The wire in a 36 V motor's stator must never touch the iron of its slots. Your part keeps them apart, one per slot, 240,000 a year.

The slot, seen from the motor axis: parallel teeth 3.9 wide stand every 30 degrees. The undersides of their heads lie 16.3 out. The floor lies 24.5 out, square to each tooth, so it has a shallow valley line midway, where it is deepest. Corners are R0.3, and the mouth is 2.4 wide and must stay open for a winding needle. The stack is 27.5 long.

A cap 1.5 thick covers each end of the stack, with bars 3.8 wide over the teeth; there must be no bare gap where it meets your part. The wire is 0.91 thick, wound tight. Afterwards the whole stator is dipped in varnish and baked. Every tenth of a millimetre you use is lost to copper.

Thin and tough matters more here than thick: 36 V asks little of the insulation, but tight wire presses it on steel corners. I take PET film 0.2 mm thick, cut as a flat strip and folded hot. A moulded lining would need thicker walls and take copper room.

The strip is 29.5 mm long, so it stands 1 mm out of each end of the stack. The end caps' bars slip between these cuffs and overlap them, which closes the path from wire to iron at the edge. As 1 mm is less than the caps' 1.5 mm, the cuffs don't stand above them.

Five folds follow the slot: two under the tooth heads, two at the floor corners and a shallow one mid-floor. They measure 0.45 mm outside, more than the slot's 0.3 mm corners. The film also covers the undersides of the tooth heads, then stops, so the mouth stays open.

The model, in FreeCAD:

```python
"""Slot liner."""

import math
import FreeCAD as App
import Part
from FreeCAD import Vector

SHEET = 0.5
SHEETS = 55
STACK_L = SHEET * SHEETS
SLOTS = 12
TOOTH_W = 3.9
TOOTH_SHOULDER = 16.3
SLOT_FLOOR = 24.5
SLOT_MOUTH = 2.4  # the winding needle is 1.65 wide; a lane of 1.95 stays free for it between finished coils
LINER_T, LINER_R = 0.2, 0.25
LINER_CUFF = 1  # stands out of each end of the stack, and laps the insulator


def tan(degrees):
    return math.tan(math.radians(degrees))


def turned(x, y, degrees):
    c, s = math.cos(math.radians(degrees)), math.sin(math.radians(degrees))
    return x * c - y * s, x * s + y * c


def outline(corners):
    """A face through (x, y) corners; a third number rounds that corner."""
    points = [Vector(c[0], c[1], 0) for c in corners]
    bends = []
    for i, (x, y, *radius) in enumerate(corners):
        p = points[i]
        if not radius:
            bends.append([p])
            continue
        r = radius[0]
        u = (points[i - 1] - p).normalize()
        v = (points[(i + 1) % len(points)] - p).normalize()
        half = u.getAngle(v) / 2
        start = p + u * (r / math.tan(half))
        middle = p + (u + v).normalize() * (r / math.sin(half) - r)
        end = p + v * (r / math.tan(half))
        bends.append([start, middle, end])
    edges = []
    for bend, following in zip(bends, bends[1:] + bends[:1]):
        if len(bend) == 3:
            edges.append(Part.Arc(*bend).toShape())
        edges.append(Part.LineSegment(bend[-1], following[0]).toShape())
    return Part.Face(Part.Wire(edges))


def slot_corners(inset=0.0, reach=14.5):
    """The slot that follows the tooth on +x, drawn in by inset, from one side of its mouth round to the other."""
    half = 180 / SLOTS
    shoulder, floor, side, mouth = TOOTH_SHOULDER + inset, SLOT_FLOOR - inset, TOOTH_W / 2 + inset, SLOT_MOUTH / 2
    lip = shoulder * tan(half) - mouth / math.cos(math.radians(half))
    near = [turned(reach, -mouth, half), (shoulder, lip), (shoulder, side), (floor, side)]
    return near + [(floor, floor * tan(half))] + [turned(x, -y, 2 * half) for x, y in reversed(near)]


outer, inner = slot_corners(0)[1:-1], slot_corners(LINER_T)[1:-1]
ends = [(TOOTH_SHOULDER + k * LINER_T, outer[0][1]) for k in (0, 1)]
far = [turned(x, -y, 360 / SLOTS) for x, y in ends]
corners = [ends[0], *[(*c, LINER_R + LINER_T) for c in outer[1:-1]], far[0], far[1], *[(*c, LINER_R) for c in inner[-2:0:-1]], ends[1]]
liner = outline(corners).extrude(Vector(0, 0, STACK_L + 2 * LINER_CUFF))

result = liner
Part.show(result)
```
